- Keeps the inner rings of two steering bearings apart on a rover's leg.
- Datum: the lower bearing's upper face, z = 0. The upper bearing begins at z = 13.
- The outer rings rest on a collar shoulder that is also 13 mm long and has a Ø27 bore.
- Bearings: 7903, 17 × 30 × 7, a matched back-to-back pair with its preload ground in. The inner rings' faces reach to about Ø21.
- Shaft: Ø17.006, turning with the spacer.
- A shaft nut clamps the whole stack with about 3 kN.
- Sealed from dust. 12 needed a year.

The pair has the right preload only if inner and outer rings are held equally far apart. So the length that matters is not 13 mm in itself but that of the collar's shoulder. The preload is a gap of only a few thousandths of a millimetre, finer than facing on a lathe can be trusted to hold. So each spacer is left a little long and its ends are lapped to suit its own collar, within 0.002 mm in length and as parallel.

It is a plain tube, turned from stainless bar and parted off. The bore is 17.1 mm, so it slides over the bearing seat. The outside is 20.5 mm: it stays on the inner rings' faces and 3.2 mm clear of the fixed shoulder.

The section is 100 mm², so the nut's 3 kN makes 30 MPa. The tube shortens by 3,000 × 13 / (100 × 193,000) = 0.002 mm. That would bring the inner rings closer than the outer ones and tighten the pair, so the spacer is lapped to 0.002 mm more than the shoulder's measured length.

The part in FreeCAD (millimetres):

```python
"""Steering spacer. As long as its collar's shoulder, so that the nut closes the matched pair to the preload ground into it."""

import FreeCAD as App
import Part
from FreeCAD import Vector

SHAFT_D = 17
BEARING_W = 7
BEARING_Z = (-12.5, -2.5)
SPREAD = 10  # the steering has a 7903 pair back to back, so much wider apart: 31 between its load centres, good for 87 N m


def tube(bore, outside, length, z=0):
    base = Vector(0, 0, z)
    return Part.makeCylinder(outside / 2, length, base).cut(Part.makeCylinder(bore / 2, length, base))


spacer = tube(SHAFT_D + 0.1, 20.5, BEARING_Z[1] + SPREAD - BEARING_Z[0] - BEARING_W)

result = spacer
Part.show(result)
```
